Four clamps hold a 600 litre plastic tank down on a sprayer's frame, each by a ledge at the tank's foot. Measured from a flat steel seat with two M10 threads 60 mm apart, the ledge's top is 60 mm up and its edge 36 mm from the line of the threads; the ledge is 45 mm deep, with a 16 mm radius along its upper edge and a 12 mm one where it meets the tank's wall, and a rubber strip 100 × 23 × 3 mm goes on top of it, to be squeezed by 0.5 mm. The tank needs 4 mm of play at its edge, a jolt can lift each clamp with 1.5 kN, spray residue runs over everything, and 160 clamps are needed a year.

The clamp has to step up from the seat and reach over the ledge, which is a Z with two bends. It is laser-cut from 6 mm S235, folded and painted.

The upright stands 32 mm from the bolts, 4 mm short of the ledge. The toe's underside is 62.5 mm up: 60 for the ledge and 3 for the rubber, less 0.5 of squeeze. The toe ends 67 mm from the bolts, 2 mm before the radius at the tank's wall begins, and the rubber bears on the flat between that radius and the ledge's rounded edge.

The foot is the weakest place. 1.5 kN acts about 60 mm from the bolts and gives 90 N m. At the bolt line 78 mm of width is left between the 11 mm holes, which makes 192 MPa, under the 235 of the steel. The clamp is 100 mm wide, like the rubber strip.

CAD program (build123d, mm):

```python
"""Tank clamp."""

from build123d import *

TANK_LEDGE = (45, 60)
TANK_PLAY = 4
CLAMP_T = 6
CLAMP_W = 100
CLAMP_BOLT = 36
CLAMP_BOLTS = (-30, 30)
CLAMP_TOE = 23
CLAMP_PAD = 3
CLAMP_SQUEEZE = 0.5
CUT = Mode.SUBTRACT


def outline(points):
    """A face through corners (x, y) or (x, y, radius)."""
    face = Face(Wire.make_polygon([p[:2] for p in points]))
    for x, y, radius in (p for p in points if len(p) == 3):
        face = face.fillet_2d(radius, [face.vertices().sort_by_distance((x, y, 0))[0]])
    return face if face.normal_at().Z > 0 else -face


def rectangle(x0, x1, y0, y1, radius=0):
    return [(x, y, radius) if radius else (x, y) for x, y in ((x0, y0), (x1, y0), (x1, y1), (x0, y1))]


def pad(points, thickness, plane=Plane.XY, mode=Mode.ADD):
    extrude(plane * outline(points), thickness, dir=plane.z_dir, mode=mode)


def holes(d, places, depth, plane=Plane.XY):
    add([Solid.make_cylinder(d / 2, depth, Plane(plane.from_local_coords((x, y, 0)), z_dir=plane.z_dir)) for x, y in places], mode=CUT)


def flange(plane, a, b, t, leg, angle=90, radius=None):
    """Bends a flange from the edge a to b of a sheet that lies on plane, to the left of that edge. leg is its flat length,
    or its outline from the middle of the bend's end. Gives the flange's own plane."""
    radius, a, b = radius or t, plane.from_local_coords(a), plane.from_local_coords(b)
    along, normal, half = (b - a).normalized(), plane.z_dir, (b - a).length / 2
    axis = Axis(a + normal * (t + radius if angle > 0 else -radius), along * (-1 if angle > 0 else 1))
    revolve(Face(Wire.make_polygon([a, b, b + normal * t, a + normal * t])), axis, abs(angle))
    turn = lambda v: v.rotate(Axis((0, 0, 0), axis.direction), abs(angle))
    child = Plane(axis.position + turn((a + b) / 2 - axis.position), x_dir=-along, z_dir=turn(normal))
    pad(leg if isinstance(leg, list) else rectangle(-half, half, 0, leg), t, child)
    return child


CLAMP_UNDER = TANK_LEDGE[1] + CLAMP_PAD - CLAMP_SQUEEZE

t, half, heel, rise = CLAMP_T, CLAMP_W / 2, CLAMP_BOLT - 2 * CLAMP_T - TANK_PLAY, CLAMP_UNDER - 3 * CLAMP_T
with BuildPart() as clamp:
    pad(rectangle(-half, half, -22, heel), t)
    riser = flange(Plane.XY, (half, heel), (-half, heel), t, rise)
    flange(riser, (half, rise), (-half, rise), t, CLAMP_TOE + t, -90)
    holes(11, [(x, 0) for x in CLAMP_BOLTS], t)

result = clamp.part
```
